We need the hinge pin at the end of a toggle link that locks a drone's folding arm.

Measure from the link's mid-height. The link is 24 mm high with a 10 mm reamed eye. It sits between two ears that reach to ±18 mm, also reamed 10 mm. The link turns on the pin by hand, and holds 1 kN when locked.

The pin also carries the catch for the lock lever. This is a bought spring plunger with a smooth case 6 mm in diameter and 14 mm long, a rim 6.5 mm across and 1 mm high, and a 4 mm stroke. The lever's flange swings over the pin's upper end with its inner face at 25.5 mm. The plunger must snap into a hole there, but the flange must clear the rim.

The pin goes in from above and must be removable for service. It works outdoors among fertiliser dust. Quantity: 1,200 a year.

The plunger decides the upper end. A head 5.5 mm high brings its top to 23.5 mm and the plunger's rim to 24.5 mm. The flange passes 1 mm above the rim, and the extended tip reaches 28.5 mm, through the flange's inner face.

The case is bonded into a flat-bottomed bore of 6.05 mm, 14.5 mm deep. This bore runs on into the shank, past the upper shear plane. There the remaining ring has 49 mm², and half of the link's 1 kN gives only 10 MPa, so a 10 mm pin is ample.

The shank is ground to 9.95 mm for a free turning fit. The 13 mm head stops it on the upper ear. Below the lower ear an 8 mm groove takes a standard E-clip, and a chamfered tip helps it in.

I turn it from 420 stainless, which can be hardened against wear and resists the damp. The chlorides in fertiliser dust can still pit it, so the joint must be rinsed after spreading and kept oiled.

The model, in build123d:

```python
"""Collar pin. Its zero is the underside of the head, which lies on the upper ear, 18 mm above the link's mid-height; z points up."""

import math
from collections import namedtuple
from build123d import *

PIN_D = 10
PIN_PLAY = 0.05
CATCH_HEAD = 5.5
CATCH_CASE = (6, 14)
EAR_H = 36
Bore = namedtuple("Bore", "at along d depth kind blind", defaults=["drill", 0])  # kind: drill, flat, ream or tap; blind: how much deeper the core hole goes
LEAD_IN = 0.5
THREAD_PITCH = {3: 0.5, 4: 0.7, 5: 0.8, 6: 1, 8: 1.25}
DOWN = (0, 0, -1)


def anticlockwise(points): return points if sum(p[0] * q[1] - q[0] * p[1] for p, q in zip(points, points[1:] + points[:1])) > 0 else points[::-1]


def outline(points, plane=Plane.XY, r=0):
    """A sketch through the points, its corners rounded by r or by a point's own third number."""
    points, corners = anticlockwise(list(points)), []
    for before, p, after in zip(points[-1:] + points[:-1], points, points[1:] + points[:1]):
        at, radius = Vector(p[:2]), p[2] if len(p) > 2 else r
        a, b = (Vector(before[:2]) - at).normalized(), (Vector(after[:2]) - at).normalized()
        half = math.acos(max(-1, min(1, a.dot(b)))) / 2
        if radius <= 0 or half > 1.569:
            corners.append([at])
        else:
            reach = radius / math.tan(half)
            corners.append([at + a * reach, at + (a + b).normalized() * (radius / math.sin(half) - radius), at + b * reach])
    edges = []
    for corner, following in zip(corners, corners[1:] + corners[:1]):
        edges += [Edge.make_three_point_arc(*corner)] if len(corner) == 3 else []
        edges += [Edge.make_line(corner[-1], following[0])] if (corner[-1] - following[0]).length > 1e-5 else []
    return plane * Face(Wire(edges))


def bores(holes):
    """What the drills take out. A tapped hole stands at its major diameter, and a reamed one has a lead-in."""
    def profile(h):
        r, core = h.d / 2, (h.d - THREAD_PITCH.get(h.d, 0)) / 2
        if h.kind == "ream":
            return [(0, 0), (r + LEAD_IN, 0), (r, LEAD_IN), (r, h.depth - LEAD_IN), (r + LEAD_IN, h.depth), (0, h.depth)]
        return [(0, 0), (r, 0), (r, h.depth), *[(core, h.depth), (core, h.depth + h.blind)] * bool(h.blind), (0, h.depth + h.blind)]
    return [Plane(h.at, z_dir=h.along) * Solid.revolve(outline(profile(h), Plane.XZ), 360, Axis.Z) for h in holes]


CLIP_GROOVE = (8, 1.1)  # for DIN 6799 8


def pin_profile(grip, head=2):
    r, groove, width = (PIN_D - PIN_PLAY) / 2, CLIP_GROOVE[0] / 2, CLIP_GROOVE[1]
    z = -grip - 0.2
    return [(6.5, head), (6.5, 0), (r, 0), (r, z), (groove, z), (groove, z - width), (r, z - width), (r, z - 2.6), (r - 0.6, z - 3.2)]


CATCH_SEAT = Bore((0, 0, CATCH_HEAD), DOWN, CATCH_CASE[0] + 0.05, CATCH_CASE[1] + 0.5, "flat")

profile = pin_profile(EAR_H, CATCH_HEAD)
with BuildPart() as pin:
    revolve(outline([(0, CATCH_HEAD), *profile, (0, profile[-1][1])], Plane.XZ), Axis.Z)
    add(bores([CATCH_SEAT]), mode=Mode.SUBTRACT)

result = pin.part
```
